Inside a turning column, a bundle of cables and one air hose climbs through a leaning square duct. This part closes the duct's upper end and holds the clamp that grips the bundle.

- Duct: 80 mm square steel tube, 2 mm wall, ending under the part and welded to it.
- The column's back wall is 44 mm behind the duct's centre at this height and may carry the part.
- Clamp: 76 mm square, 20 mm thick, on top, with four M6 × 30 screws on a 58 mm square about the same centre.
- The bundle fills a 54 mm circle and must not chafe.
- A counterweight passes 113 mm in front of the back wall.
- Load: the hanging leads and their twist, under 100 N.
- One per machine, 120 a year.

Two neighbours set the outline. At 88 mm square the plate touches the back wall when it is centred on the duct, so it can be welded there, and it leaves a 4 mm ledge round the tube for that weld. It stays 25 mm clear of the counterweight.

The opening is 64 mm, 5 mm clear of the bundle all round, and 6 mm of steel remains between it and each thread. The screws reach 10 mm below the clamp, so a 10 mm plate tapped right through uses all of that, and nothing sticks out into the duct.

It is laser-cut from S235, since it gets welded on two sides. Cut edges are sharp, so the plate is tumbled before welding to spare the cable sheaths.

The part in build123d (millimetres):

```python
"""Duct cap."""

from build123d import *

BOTTOM = (Align.CENTER, Align.CENTER, Align.MIN)
TOP = (Align.CENTER, Align.CENTER, Align.MAX)


def grid_of(dx, dy, x=0, y=0):
    return [(x + i * dx / 2, y + j * dy / 2) for i in (-1, 1) for j in (-1, 1)]


CABLE_BORE = 64
GRIP_SCREWS = grid_of(58, 58)
DUCT_CAP_W, DUCT_CAP_T = 88, 10


def bore(points, d, z, depth=None, way=-1):
    """Holes from the level z, downward or (way 1) upward; right through without a depth."""
    with Locations(*[(x, y, z) for x, y in points]):
        Cylinder(d / 2, depth or 1000, align=TOP if way < 0 else BOTTOM, mode=Mode.SUBTRACT)


with BuildPart() as cap:
    Box(DUCT_CAP_W, DUCT_CAP_W, DUCT_CAP_T, align=BOTTOM)
    bore([(0, 0)], CABLE_BORE, DUCT_CAP_T)
    bore(GRIP_SCREWS, 6, DUCT_CAP_T)

result = cap.part
```
